Two battery packs slide into a drone from behind, and one hand-turned catch between them must hold both or free both. Heights are measured aft from the tail cover, x and z from the pivot. The packs end at height 0.2 and begin at x = ±24.5. The pivot is a 7.1 mm post, 6.5 high, closed by a 13 mm washer and an M3 screw. A wave spring, 9.8 x 13 mm, presses from the washer: free 4.3, solid 0.9, 10 N/mm. The cover has four conical seats, 3.1 mm wide and 0.8 deep, at radius 8 on the x and z axes, and two 6 mm square stops, 2.4 high, centred on (10.5, -10.5) and (-10.5, 10.5). A hard jolt pushes each side aft with 66 N. It is worked with gloves, in rain and sun; 20,000 are needed a year.

A quarter turn suits the layout: a bar lying across covers both packs, and standing upright it clears them. I make it 72 mm long, so it overlaps each pack by 11.5 mm, and 15 mm wide, so its edges meet the stops in both positions.

Glass-filled nylon moulds it in one piece. A 2.6 mm rib, 8.5 high, is both finger grip and stiffener. With 66 N about 20 mm beyond the boss, plate and rib see some 30 MPa.

Two 45° nubs at radius 8 drop into the seats. The spring works at 2.3 mm, so it presses with 20 N, and 27 N when the nubs climb out. With friction, that takes about 11 N at the tip. A collar inside the spring meets the washer after 1 mm, before the spring goes solid. The boss is 9 mm high and sinks washer and screw head. A rearward push above 27 N also lifts the nubs; friction then keeps the angle.

The part in OpenSCAD (millimetres):

```openscad
// Battery latch. Quarter-turn toggle, sprung against both packs; its two nubs must climb out of the tail cover before it turns. z points aft from its underside, which lies on the packs at height 0.2; y points down, against the brief's z.

$fn = 96;

DRAFT = 1;
SIDES = [1, -1];
POST_D = 7;
LATCH_HALF = 36;
LATCH_WIDTH = 15;
LATCH_R = 10;
LATCH_T = 4;
NUB_R = 8;
NUB_D = 3.4;
NUB_HEIGHT = 0.9;
LATCH_LIFT = 1;
LATCH_SPRING = [9.8, 13, 2.3];  // the detent lets go at 11 N on the tip
eps = 0.01;

// Rounded block on z = 0; the taper narrows it on its way up.
module pad(width, height, depth, taper, radius) {
    hull()
        for (x = SIDES, y = SIDES)
            translate([x * (width / 2 - radius), y * (height / 2 - radius), 0])
                cylinder(h = depth, r1 = radius, r2 = radius - depth * tan(taper));
}

// Round boss standing on z = 0, d across there; its cone runs on below by root.
module peg(d, depth, draft = 0, root = 0) {
    translate([0, 0, -root])
        cylinder(h = depth + root, r1 = d / 2 + root * tan(draft), r2 = d / 2 - depth * tan(draft));
}

difference() {
    union() {
        difference() {
            union() {
                pad(2 * LATCH_HALF, LATCH_WIDTH, LATCH_T - 1, DRAFT, 6);
                peg(2 * LATCH_R, 9, 2);
                pad(2 * LATCH_HALF - 6, 2.6, 8.5, DRAFT, 1);
            }
            translate([0, 0, LATCH_T])
                peg(14, 6, -2);
        }
        // meets the washer before the spring is solid
        translate([0, 0, LATCH_T])
            peg(LATCH_SPRING[0] - 0.2, LATCH_SPRING[2] - LATCH_LIFT, 2, eps);
    }
    peg(POST_D + 0.3, 9, -0.6, eps);
}

for (s = SIDES)
    translate([s * NUB_R, 0, 0])
        mirror([0, 0, 1])
            peg(NUB_D, NUB_HEIGHT, 45, eps);
```
